A folding cart must lock itself open and let go at the pull of a thumb. A peg comes down until it lands in a slider; this part then has to hold the peg. Datum: a point in the plane of the slider's flat rear face, 14 mm above the peg's centre in the locked position.

- Peg: steel, 7 mm, standing 3.8 mm out of the rear face. It arrives from above, relative to the slider.
- Fixing: two M4 screws, 17 mm apart, 45 mm below the datum, with 8 mm heads.
- It must still catch with the peg 4 mm high, and allow 1 mm of error sideways.
- Hold: 100 N, the cart lifted by its shelf.
- Release: by thumb, well under 50 N.
- It must lock without being touched, 1,000 times, in rain, with no paint to wear off.
- 30,000 a year.

One spring leaf can be latch, spring and thumb tab at once. I stamp it from 0.5 mm type 301 spring stainless, 26 mm wide, which needs no coating.

A window, 9 x 12 mm, drops over the peg. It leaves 1 mm at each side and below, and 4 mm above, so the leaf catches even with the peg high. Above the window a 5.5 mm bar holds the peg. Then the leaf bends 30 degrees outward into a 15 mm tab. The tab's end stands nearly 8 mm out, so the arriving peg pushes the leaf aside by itself, and the thumb has something to pull.

To free the peg, the bar must lift 3.8 mm at 34.5 mm from the screw heads, with the pull at 53 mm: 3.8 × 6 × 190,000 × 0.27 / (34.5² × 124.5) = 8 N. The stress at the screw heads is then 8 × 53 / 1.08 = 390 MPa, low for spring-hard 301. The tab's corners are rounded to 4 mm.

The part in CadQuery (millimetres):

```python
"""Latch hasp."""

import math

import cadquery as cq

LINK_D = 7
KEEPER_DROP = 14
GUIDE_W = 26
GUIDE_DROP = 45
SCREW_X = 8.5
SCREW_HOLE = 4.3
HASP_T, HASP_R, HASP_FOOT, HASP_BAR, HASP_CORNER = 0.5, 2, 53, 5.5, 4
HASP_FLARE = 30
HASP_TAB = 15
HASP_LIFT, HASP_PLAY = 4, 1  # it still catches with the peg that much high; room beside and under the peg
SCREWS = [(s * SCREW_X, -GUIDE_DROP) for s in (1, -1)]
HASP_BEND = LINK_D / 2 - KEEPER_DROP + HASP_LIFT + HASP_BAR


def bend_point(radius, angle):
    """A point of the bend in the side view, angle degrees from its start."""
    a = math.radians(angle)
    return HASP_BEND + radius * math.sin(a), HASP_T + HASP_R - radius * math.cos(a)


# the leaf in side view, flat from the foot to the bend, then flared
hasp = (
    cq.Workplane("YZ")
    .moveTo(-HASP_FOOT, 0)
    .lineTo(HASP_BEND, 0)
    .threePointArc(bend_point(HASP_R + HASP_T, HASP_FLARE / 2), bend_point(HASP_R + HASP_T, HASP_FLARE))
    .polarLine(HASP_TAB, HASP_FLARE)
    .polarLine(HASP_T, HASP_FLARE + 90)
    .polarLine(HASP_TAB, HASP_FLARE + 180)
    .threePointArc(bend_point(HASP_R, HASP_FLARE / 2), (HASP_BEND, HASP_T))
    .lineTo(-HASP_FOOT, HASP_T)
    .close()
    .extrude(GUIDE_W / 2, both=True)
)
hasp = hasp.edges("|Z").fillet(HASP_CORNER)
hasp = hasp.faces(">Y").edges("not |X").fillet(HASP_CORNER)

window = (
    cq.Workplane("XY", origin=(0, (HASP_LIFT - HASP_PLAY) / 2 - KEEPER_DROP, 0))
    .rect(LINK_D + 2 * HASP_PLAY, LINK_D + HASP_LIFT + HASP_PLAY)
    .extrude(HASP_T)
    .edges("|Z")
    .fillet(HASP_PLAY)
)
screw_holes = cq.Workplane("XY").pushPoints(SCREWS).circle(SCREW_HOLE / 2).extrude(HASP_T)

result = hasp.cut(window).cut(screw_holes)
```
